- Covers the right half of a robot's thigh, from round the knee upward. 50 a year.
- Datum: the knee axis at the thigh's mid-plane; x to the right, z up the thigh.
- The knee drive is 142 mm across as far as x 59, then 118 mm as far as x 73.
- Frame: outer face at x 69, with M3 threads at z 150 and 190. Its rear edge has one at x 62, z 11, 9 mm under the thigh's surface.
- The shank's cheek turns past at x 75, and the shank's cover 81 mm from the knee axis.
- The left half meets it at x 0; the upper cover begins at z 234.
- Rear: a 114 x 208 mm panel centred at z 128, on four screws at 102 x 196 mm. Hands reach the plugs behind it.
- Front: a light bar 150 x 12 mm at z 150, on the mid-plane.
- Hand pushes and knocks only.

This is a thin cover with bosses, slots and an opening on several faces. Fifty a year won't pay for a mould with slides, so I sinter it in PA12, smooth it and paint it.

The outside radius at the knee is 79 mm. That clears the shank's cover by 2 mm, and with a 3 mm wall leaves 5 mm round the drive. The side lies at x 72: its inner face rests on the frame, where two countersunk M3 screws hold it, and 3 mm remain to the passing cheek. A 120 mm hole lets the drive's nose through, and a 7 mm chamfer breaks the side's rim.

At the rear I cut this half of an 88 x 176 mm opening for hands. Two 8 mm bosses beside it take the panel's tapping screws. A third boss bridges the 9 mm to the frame's rear edge, so the lower end can't spring open.

CAD program (CadQuery, mm):

```python
"""Right knee shell. The lower part of the thigh's cover, right (1) or left."""

import math
import cadquery as cq

THIGH = 420
CLEAR = {2.5: 2.9, 3: 3.4, 4: 4.5, 5: 5.5, 6: 6.6, 8: 9}
TAPPING_PILOT = 2.4
NOSE = 118  # the knee drive's crossed roller bearing
KNEE_R = 79
THIGH_LIGHT = (150, 12, 150)
FRAME_IN = 59
THIGH_X, HIP_R, THIGH_EDGE, THIGH_WALL, THIGH_SEAM, FRAME_INSET = 72, 71, 7, 3, 234, 9
THIGH_TAPER = math.degrees(math.asin((KNEE_R - HIP_R) / THIGH))
THIGH_SCREWS = [(0, 150), (0, 190)]
PANEL, PANEL_Z = (114, 208, 1.5), 128
KNEE_SCREW = (62, 11)


def thigh_body(inset):
    """The right half of the thigh, or of the room in it."""
    knee, hip = KNEE_R - inset, HIP_R - inset
    lean = math.radians(THIGH_TAPER)
    c, s = math.cos(lean), math.sin(lean)
    return (
        cq.Workplane("YZ")
        .moveTo(knee * c, knee * s)
        .lineTo(hip * c, THIGH + hip * s)
        .threePointArc((0, THIGH + hip), (-hip * c, THIGH + hip * s))
        .lineTo(-knee * c, knee * s)
        .threePointArc((0, -knee), (knee * c, knee * s))
        .close()
        .extrude(THIGH_X - inset)
        .faces(">X")
        .edges()
        .chamfer(THIGH_EDGE - 0.586 * inset)
    )


def thigh_face(s, z):
    """The front (s = 1) or rear face of the thigh at z: its own z points out, and its y up the thigh."""
    lean = math.radians(THIGH_TAPER)
    return cq.Plane(
        origin=(0, s * (KNEE_R / math.cos(lean) - z * math.tan(lean)), z),
        xDir=(-s, 0, 0),
        normal=(0, s * math.cos(lean), math.sin(lean)),
    )


PANEL_SCREWS = [((PANEL[0] - 12) / 2, v * (PANEL[1] - 12) / 2) for v in (1, -1)]
side = 1

back = cq.Workplane(thigh_face(-1, PANEL_Z))
front = cq.Workplane(thigh_face(1, THIGH_LIGHT[2]))
knee = cq.Workplane(thigh_face(-1, KNEE_SCREW[1]))

# the shell, up to the seam
below_seam = (
    cq.Workplane("XY", origin=(0, 0, -100))
    .rect(400, 400)
    .extrude(100 + THIGH_SEAM - 0.2)
)
part = thigh_body(0).cut(thigh_body(THIGH_WALL)).intersect(below_seam)

# the drive's opening
part = part.cut(
    cq.Workplane("YZ", origin=(THIGH_X - 10, 0, 0)).circle(NOSE / 2 + 1).extrude(10)
)

# the rear panel's window and screws
window = cq.Sketch().rect(88, 176).vertices().fillet(8)
part = (
    part.cut(back.workplane(offset=-5).placeSketch(window).extrude(6))
    .union(back.workplane(offset=-8).pushPoints(PANEL_SCREWS).circle(4).extrude(7))
    .cut(
        back.workplane(offset=-9)
        .pushPoints(PANEL_SCREWS)
        .circle(TAPPING_PILOT / 2)
        .extrude(9)
    )
)

# the light's slot
part = part.cut(
    front.workplane(offset=-5).slot2D(THIGH_LIGHT[0], THIGH_LIGHT[1], 90).extrude(6)
)

# countersunk M3 screws in the side
part = (
    part.copyWorkplane(cq.Workplane("YZ", origin=(THIGH_X, 0, 0)))
    .pushPoints(THIGH_SCREWS)
    .cskHole(CLEAR[3], 2.24 * 3 + 0.08, 90, depth=4)
)

# the knee screw's boss, clear of the frame
boss = (
    knee.workplane(offset=-FRAME_INSET)
    .moveTo(KNEE_SCREW[0], 0)
    .circle(4)
    .extrude(FRAME_INSET - 2)
    .cut(cq.Workplane("YZ").rect(400, 400).extrude(FRAME_IN + 0.3))
)
part = part.union(boss).cut(
    knee.workplane(offset=-FRAME_INSET - 1)
    .moveTo(KNEE_SCREW[0], 0)
    .circle(CLEAR[3] / 2)
    .extrude(FRAME_INSET + 2)
)

if side < 0:
    part = part.mirror("YZ")

result = part
```
